- Forearm and closed fist of a carved cobbler whose right arm swings from the shoulder.
- Datum: the dowel's centre on the level cuff of the upper arm above. The dowel is 4 mm thick and enters 8 mm.
- The fist's middle lies 52 mm forward and 17 mm below the datum.
- The arm returns only by its weight, so the fist carries a brass slug, 8 mm across and 10 long, set level and crosswise. It must not show from the audience's side, which is the outer one.
- The cuff covers about 26 x 20 mm, and the joint should look like an arm coming out of a sleeve.
- Held by a visitor, the fist takes about 5 N.
- Skin-coloured paint, heated room.
- Needed: 12 a year.

A forearm in one piece with the upper arm would have short grain on one side of the elbow. As a separate piece of pine its grain runs from elbow to fist, and 5 N at the fist is no concern even at the 10 mm wrist.

It is carved on the router from two sides, about 71 mm long, sloping down by 6 degrees. The elbow end is carved fuller than it needs to be, then cut level under the cuff. This gives a flat to glue, with the arm's rounded form continuing round it. The dowel hole is 4.1 mm and 8.5 deep.

The fist is about 17 mm high and 14 wide, with shallow grooves for the fingers. The slug's 8.1 mm hole enters from the inner side. Its full width stops 3.5 mm short of the outer one, and the drill's point about 1 mm short, so nothing shows. About 4.5 mm of wood stays above and below it. The slug adds some 4 g where it has the most leverage.

There is also a 1.5 mm hole in the fist's outer side.

The part in CadQuery (millimetres):

```python
"""Stitcher right forearm."""

import math
import cadquery as cq


def sin(degrees):
    return math.sin(math.radians(degrees))


def cos(degrees):
    return math.cos(math.radians(degrees))


def tan(degrees):
    return math.tan(math.radians(degrees))


GLUE = 0.1  # glue line between carved faces, and round a dowel
DOWEL = (4, 16)
TIE_HOLE = 1.5
FOREARM = [(-11, -9, 16, -8, 8, 2.4), (2, -11, 18, -9, 9, 2.4), (10, -11, 14, -9, 9, 2.3), (20, -9, 9, -8, 8, 2.2), (40, -5, 5, -5, 5, 2.2),
           (49, -9, 8, -7, 7, 2.5), (60, -9, 9, -7, 7, 2.6)]  # along the forearm; up to a fist
KNUCKLES = [(side * a, 54, -0.8, 9, 4, 5) for a in (72, 108) for side in (1, -1)]
ELBOW_DROP = 12  # of the forearm's middle, from the cuff
STITCHER_RIGHT_FOREARM = (-6, -4)  # pitch and turn
FIST_WEIGHT = (8, 10)  # brass, let into his right fist from the inside, so that the arm falls right back
FIST_HOLE = (48.5, -12)


def row_at(rows, z):
    """The section at height z, on smooth curves that pass through the rows and never overshoot them."""
    k = min(max(sum(r[0] <= z for r in rows) - 1, 0), len(rows) - 2)
    rates = [[(v - u) / (b[0] - a[0]) for u, v in zip(a, b)] for a, b in zip(rows, rows[1:])]
    slopes = [rates[0], *([2 * p * q / (p + q) if p * q > 0 else 0 for p, q in zip(a, b)] for a, b in zip(rates, rates[1:])), rates[-1]]
    h = rows[k + 1][0] - rows[k][0]
    t = (z - rows[k][0]) / h
    return [(1 + 2 * t) * (1 - t) ** 2 * a + t * (1 - t) ** 2 * h * p + t * t * (3 - 2 * t) * b + t * t * (t - 1) * h * q
            for a, b, p, q in zip(rows[k], rows[k + 1], slopes[k], slopes[k + 1])]


def relief(marks, angle, z):
    """How far the marks raise the skin there. A mark is (angle from the front, z, height, half its angle, reach below, reach above)."""
    return sum(high * math.exp(-abs(((angle - at + 180) % 360 - 180) / wide) ** 2.5 - abs((z - level) / (above if z > level else below)) ** 2.5)
               for at, level, high, wide, below, above in marks)


def carving(rows, foot, crown, marks, step, round_by):
    """A smooth solid along z through rows (z, back, front, right, left, fullness); fullness 2 is an ellipse, 5 nearly square.
    foot and crown round that end off over so many millimetres."""
    low, high = rows[0][0], rows[-1][0]
    count = max(round((high - crown - low - foot) / step), 1)
    ends = [min(max(round(max(depth, (r[2] - r[1]) / 2) * 1.3 / step), 5), 16) for depth, r in ((foot, rows[0]), (crown, rows[-1]))]
    stations = [(low + foot * (1 - sin(82 * k / ends[0])), cos(82 * k / ends[0])) for k in range(ends[0], 0, -1)]
    stations += [(low + foot + (high - crown - low - foot) * k / count, 1) for k in range(count + 1)]
    stations += [(high - crown * (1 - sin(82 * k / ends[1])), cos(82 * k / ends[1])) for k in range(1, ends[1] + 1)]
    turns = [360 * k / round_by - 180 for k in range(round_by)]
    turns = [a - 28 * sin(a) for a in turns]  # closer together in front, where the marks are
    sections = []
    for z, size in stations:
        _, x0, x1, y0, y1, n = row_at(rows, z)
        points = []
        for a in turns:
            reach, rise = 0.5 / (abs(cos(a)) ** n + abs(sin(a)) ** n) ** (1 / n), relief(marks, a, z)
            points.append(cq.Vector((x0 + x1) / 2 + ((x1 - x0) * reach + rise) * cos(a) * size,
                                    (y0 + y1) / 2 + ((y1 - y0) * reach + rise) * sin(a) * size, z))
        sections.append(cq.Wire.assembleEdges([cq.Edge.makeSpline(points, periodic=True, parameters=[*turns, 180])]))
    return cq.Solid.makeLoft(sections)


def along_x(pitch=0, drop=0):
    """Lays a carving along +x with its front upward."""
    return cq.Location(cq.Plane(origin=(0, 0, -drop), xDir=(-sin(pitch), 0, cos(pitch)), normal=(cos(pitch), 0, sin(pitch))))


def drilled(at, way, d, depth):
    """A hole along y with the drill's cone; way: 1 towards the left, -1 towards the right."""
    return (
        cq.Workplane("XY", origin=at)
        .polyline([(0, 0), (d / 2, 0), (d / 2, way * depth), (0, way * (depth + d / 2 / tan(59)))])
        .close()
        .revolve(360, (0, 0), (0, 1))
    )


place = along_x(STITCHER_RIGHT_FOREARM[0], ELBOW_DROP)
fist_x, _, fist_z = (place * cq.Location((0, 0, 51))).toTuple()[0]

forearm = cq.Workplane(obj=carving(FOREARM, foot=8, crown=7, marks=KNUCKLES, step=2, round_by=48).moved(place))

# the flat under the cuff
forearm = forearm.cut(cq.Workplane("XY", origin=(0, 0, -GLUE / 2)).box(56, 40, 20, centered=(True, True, False)))

# the elbow's dowel
forearm = forearm.cut(cq.Workplane("XY", origin=(0, 0, 0.5)).circle((DOWEL[0] + GLUE) / 2).extrude(-(DOWEL[1] / 2 + 1)))

# the weight and the tie in the fist
weight_depth = FIST_WEIGHT[1] + 3
forearm = forearm.cut(drilled((fist_x, weight_depth - 3.5, fist_z), -1, FIST_WEIGHT[0] + GLUE, weight_depth))
forearm = forearm.cut(drilled((FIST_HOLE[0], -8, FIST_HOLE[1]), 1, TIE_HOLE, 6))

result = forearm
```
